Design the output winding of a 1,100 VA control transformer, 3,000 a year. It is the first winding on a pressboard former that measures 79 × 59.6 mm outside, with 4 mm corners and a length of 91.4 mm. Centre it on the former and leave 5 mm bare at each end for creepage.

Over the 59.6 mm width, the core and the later layers leave 12.3 mm of build on each side. Beyond the core's two faces nothing crowds it.

Each turn gives 1.18 V. The outputs are 18-0-18 V, then 100 and 110 V counted from the end of the second 18 V. Any of them may carry 11 A continuously. Add about 4% to the turns, to make up the drop under load. Keep the current density under 3.5 A/mm², as the coil cools only by natural convection.

At 11 A, enamelled copper wire of 2.24 mm has 3.94 mm² and runs at 2.8 A/mm². With the 4% allowance the taps fall at turns 16, 32, 120 and 129.

The former's length less 5 mm at each end leaves 81.4 mm for copper. Four layers of up to 33 turns take 33 × 2.24 = 74 mm of bare wire, so there is room for enamel.

Four layers are 9.0 mm of bare copper. I allow 11.3 mm of build in the window, for enamel, layer paper and the bow of wire between corners, and that stays inside the 12.3 mm. Past the core's faces the layers may bow further, to 15.5 mm. The outside is then about 110 × 82 mm with 25 mm corners. The winding is shaped as the solid band that wire and paper fill together, and is layer wound straight on the former.

The part in FreeCAD (millimetres):

```python
"""Secondary."""

import FreeCAD as App
import Part
from FreeCAD import Vector

CORE_W = 168
CORE_H = 150
STACK = 72
LEG = CORE_W / 6
TONGUE, WINDOW_H = 2 * LEG, CORE_H - 2 * LEG
BOARD_T, WEDGE_T, END_PLAY = 1, 2, 0.6  # sheets are laced in until the wedges drive tight; drawn size on size
FORMER_T, FORMER_R, FORMER_PLAY = 1.5, 4, 0.3  # the bore is 0.6 over the tongue, as on an EI bobbin
COIL_H, COIL_X, COIL_R = WINDOW_H - 2 * BOARD_T - END_PLAY, 74, 51
FORMER_X, FORMER_Y = STACK / 2 + WEDGE_T + FORMER_T, TONGUE / 2 + FORMER_PLAY + FORMER_T
MARGIN = 5  # paper beyond the copper at each end, for 10 of creepage
COPPER_H = COIL_H - 2 * MARGIN
BUILD = {"secondary": 11.3, "inner barrier": 0.6, "screen": 0.3, "outer barrier": 0.6, "inner primary": 7.6, "outer primary": 4.3, "wrap": 0.5}
COIL_Y = FORMER_Y + sum(BUILD.values())


def span(first, last=None):
    """Where a run of the coil's layers begins and ends, measured from the former."""
    names, builds = list(BUILD), list(BUILD.values())
    return sum(builds[:names.index(first)]), sum(builds[:names.index(last or first) + 1])


def outline(build):
    """Half length, half width and corner radius of the coil at this build."""
    share = build / (COIL_Y - FORMER_Y)
    return FORMER_X + share * (COIL_X - FORMER_X), FORMER_Y + build, FORMER_R + share * (COIL_R - FORMER_R)


def band(inner, outer, height):
    """The coil between two builds."""
    blocks = []
    for build in (outer, inner):
        x, y, radius = outline(build)
        block = Part.makeBox(2 * x, 2 * y, height, Vector(-x, -y, -height / 2))
        corners = [e for e in block.Edges if e.BoundBox.ZLength > height / 2]
        blocks.append(block.makeFillet(radius, corners))
    return blocks[0].cut(blocks[1])


name = "secondary"
height = COPPER_H

result = band(*span(name), height)
Part.show(result)
```
